This wheel drives a rubber track of 72 mm pitch whose steel cords run 10.4 mm outside its inner face; the track has tooth pockets about 46 mm long and 25 mm wide at the mouth, narrowing to 26 x 24 mm at 15 mm depth, between guide horns 34 mm apart. It mounts on a hub with a 69.96 mm pilot and six M10 threads on a 98 mm circle, and 50 rpm must give 3 km/h. Peak torque is 550 Nm, in grit and mud, and customers replace it themselves; 120 a year plus spares.

At 50 rpm, 14 teeth move the track 50.4 m a minute, or 3 km/h. Their pitch radius is 14 x 72 / 2π = 160.4 mm, so the rim that carries the track's inner face has a radius of 150 mm.

The plate is 20 mm thick, which leaves at least 2 mm each side in the pocket. Teeth are 13 mm high, short of the pocket's floor, and taper from 34 to 16 mm with rounded tips, so they enter and leave freely. Even if one tooth took the whole 3.4 kN, its root would see about 12 MPa. Wear decides instead, hence 450 HB plate.

A flat disc can be laser cut, teeth and 70.3 mm pilot hole together. The six screw holes are drilled and countersunk in a jig. At 20 kN a screw and a friction of 0.15, they hold 880 Nm by clamping alone. Taking them out frees the disc and leaves the hub in place.

The part in CadQuery (millimetres):

```python
"""Sprocket."""

import math
import cadquery as cq

CLEAR = {3: 3.2, 4: 4.5, 5: 5.5, 6: 6.6, 8: 9, 10: 11, 12: 13.5, 20: 21}
SPROCKET_TEETH = 14
SPROCKET_R, SPROCKET_T, TOOTH_H, TOOTH_FOOT, TOOTH_TIP = 150, 20, 13, 34, 16
HUB_D = 70
HUB_PCD = 98
HUB_SCREWS = 6
HUB_BOLTS = [(HUB_PCD / 2 * math.cos((k + 0.5) * math.tau / HUB_SCREWS), HUB_PCD / 2 * math.sin((k + 0.5) * math.tau / HUB_SCREWS)) for k in range(HUB_SCREWS)]
COUNTERSINK_D, PILOT_PLAY = 22.4, 0.3  # ISO 10642 M10


foot = math.sqrt(SPROCKET_R ** 2 - TOOTH_FOOT ** 2 / 4)
tooth = (
    cq.Workplane("XY")
    .polyline([(foot, -TOOTH_FOOT / 2), (SPROCKET_R + TOOTH_H, -TOOTH_TIP / 2), (SPROCKET_R + TOOTH_H, TOOTH_TIP / 2), (foot, TOOTH_FOOT / 2)])
    .close()
    .extrude(SPROCKET_T)
    .edges("|Z and >X")
    .fillet(5)
)

sprocket = cq.Workplane("XY").circle(SPROCKET_R).extrude(SPROCKET_T)
for k in range(SPROCKET_TEETH):
    sprocket = sprocket.union(tooth.rotate((0, 0, 0), (0, 0, 1), k * 360 / SPROCKET_TEETH))

sprocket = (
    sprocket
    .faces(">Z").workplane(origin=(0, 0, SPROCKET_T))
    .hole(HUB_D + PILOT_PLAY)
    .faces(">Z").workplane(origin=(0, 0, SPROCKET_T))
    .pushPoints(HUB_BOLTS)
    .cskHole(CLEAR[10], COUNTERSINK_D, 90)
)

result = sprocket
```
